We need the top cover of an oven's control housing. It closes an opening 750 wide and 810 deep, and has to come off for service, but only with a tool.

Two ledges carry it, 3.5 below the housing's top edges. They reach in from the sides to 350.8 from the middle. Their M4 threads are 362 either side of the middle, at 55, 405 and 755 behind the opening's front edge. Screw heads are 2.2 high. Nothing may stand above the top edges, because people slide boxes and papers across. The motor inside ends 75 below those edges. A stiffening rib and an earth tab will be welded underneath. The yearly number is 600.

The ledges' depth sets the sheet: 1.2 mm plus a 2.2 mm screw head makes 3.4 bare, but powder coat adds some 0.07 on each of the lid's two faces. At 3.54, on ledges 3.5 down, the heads stand 0.04 above the top edges. The ledges' designer is therefore asked to lower them by 0.5, to 4 below those edges, which leaves the heads 0.46 for the scatter of the ledges' welds. Thicker sheet would eat into that. The lid's own shape is the same at either depth. DC01 is laser-cut, bent, and powder-coated after the welding.

At 748 x 808 the lid has 1 mm of gap on every side, enough to drop it in past painted edges.

So thin a sheet needs stiff edges where no ledge carries it. The front and rear edges are therefore bent down by 15 mm. These flanges stop 25 short of the lid's ends, so they hang between the ledges with 1.8 mm to spare, and they stay far above the motor. The side edges lie flat on the ledges. Six 4.5 holes take the M4 screws.

CAD program (FreeCAD, mm):

```python
"""Lid, drawn upside down: its upper face is z = 0, and its middle, the origin, lies 405 behind the opening's front edge."""

import math
import FreeCAD as App
import Part
from FreeCAD import Vector

WIDTH, DEPTH = 800, 850
SKIN = 1.2
LIP = 25
CLEAR = {3: 3.4, 4: 4.5, 5: 5.5, 6: 6.6, 8: 9}  # ISO 273, medium
SEAM_Y = 15
LID_FROM, LID_TO, LID_LIP, LID_GRID = SEAM_Y + 1, DEPTH - LIP - 1, 15, (724, 350, 2, 3)


def grid(dx, dy, nx, ny, z=0):
    return [Vector((i - (nx - 1) / 2) * dx, (j - (ny - 1) / 2) * dy, z) for i in range(nx) for j in range(ny)]


def drill(piece, places, d, reach=16):
    """Holes in the piece, one under each fastener."""
    return piece.cut([Part.makeCylinder(d / 2, 2 * reach, p - Vector(0, 0, reach)) for p in places])


def flange(y, high, t, length):
    """A flange along x, bent up at inside radius t from the sheet's edge at y."""
    x, c = -length / 2, math.sqrt(0.5)
    outer, inner = y + 2 * t, y + t
    edges = [
        Part.Arc(Vector(x, y, 0), Vector(x, y + 2 * t * c, 2 * t * (1 - c)), Vector(x, outer, 2 * t)).toShape(),
        Part.makeLine(Vector(x, outer, 2 * t), Vector(x, outer, high)),
        Part.makeLine(Vector(x, outer, high), Vector(x, inner, high)),
        Part.makeLine(Vector(x, inner, high), Vector(x, inner, 2 * t)),
        Part.Arc(Vector(x, inner, 2 * t), Vector(x, y + t * c, t * (2 - c)), Vector(x, y, t)).toShape(),
        Part.makeLine(Vector(x, y, t), Vector(x, y, 0)),
    ]
    return Part.Face(Part.Wire(edges)).extrude(Vector(length, 0, 0))


def pan(w, h, t, lip, inset=0):
    """A sheet w x h overall on z = 0, with flanges of height lip bent up at radius t
    along the top and bottom; they stop inset short of the ends."""
    y = h / 2 - 2 * t
    sheet = Part.makeBox(w, 2 * y, t, Vector(-w / 2, -y, 0))
    top = flange(y, lip, t, w - 2 * inset)
    bottom = top.mirror(Vector(0, 0, 0), Vector(0, 1, 0))
    return sheet.multiFuse([top, bottom]).removeSplitter()


lid = pan(WIDTH - 2 * LIP - 2, LID_TO - LID_FROM, SKIN, LID_LIP, inset=LIP)
lid = drill(lid, grid(*LID_GRID), CLEAR[4])

result = lid
Part.show(result)
```
